In a wheel suspension, two ball bearings share one long bore and run on the same rod. Something must keep them at the two ends of that bore.

- The bore is 32 mm across and 127 mm deep, with a lip at the bottom and a screwed cap on top.
- Each bearing is 32 mm outside and 42 mm long.
- The hardened rod is 20 mm across and moves 15 mm each way through the bore. Nothing but the bearings may touch it.
- Along the rod there is the bearings' own friction to resist and, at the top of the wheel's travel, a rubber stop 30 mm across that presses on the cap over the upper bearing. At worst one stop carries the whole laden vehicle, 240 kg.
- The piece is dropped in by hand between the two bearings.
- Quantity: 1,200 a year.

What is left between the bearings is 127 − 2 × 42 = 43 mm, and that is the spacer's length. At worst the stop sends 240 × 9.81 = 2,350 N through the upper bearing into the spacer. On its end face, 209 mm² between the chamfers, that is 11 MPa, and 6061-T6 yields at about 240 MPa, so a plain ring turned from 6061 tube is enough.

Its outside is 31.8 mm, 0.1 mm a side below the bore, so it drops in without force. The inside is 26 mm, which keeps it 3 mm clear of the rod all round and leaves a 2.9 mm wall. That wall bears near the outer edge of each bearing's end, away from the rod. Chamfers of 0.3 mm at all four edges keep burrs off the bearings and help the ring past the mouth of the bore. Both ends are alike, so it can't be fitted the wrong way round.

The part in CadQuery (millimetres):

```python
"""Bush spacer."""

import cadquery as cq

SKIN = 2
PLATE = 6
CLEARANCE = 39
BED = CLEARANCE + PLATE
POST_TOP = 214
SPRING_TRAVEL = 15
CARRIER_BOTTOM = 64
ROD_D = 20
REBOUND_RING = (ROD_D + 0.4, 30, CARRIER_BOTTOM - SPRING_TRAVEL - BED)  # rubber stop: bore, outside, thickness
CARRIER_TOP = POST_TOP - SPRING_TRAVEL - REBOUND_RING[2] - SKIN
BUSH = (ROD_D, 32, 42)
BUSH_LIP = 2
BUSH_ZS = (CARRIER_BOTTOM + BUSH_LIP, CARRIER_TOP - BUSH[2])

bore, outside, length, edge = 26, BUSH[1] - 0.2, BUSH_ZS[1] - BUSH_ZS[0] - BUSH[2], 0.3

result = (
    cq.Workplane("XY")
    .circle(outside / 2)
    .circle(bore / 2)
    .extrude(length)
    .edges("%CIRCLE")
    .chamfer(edge)
)
```
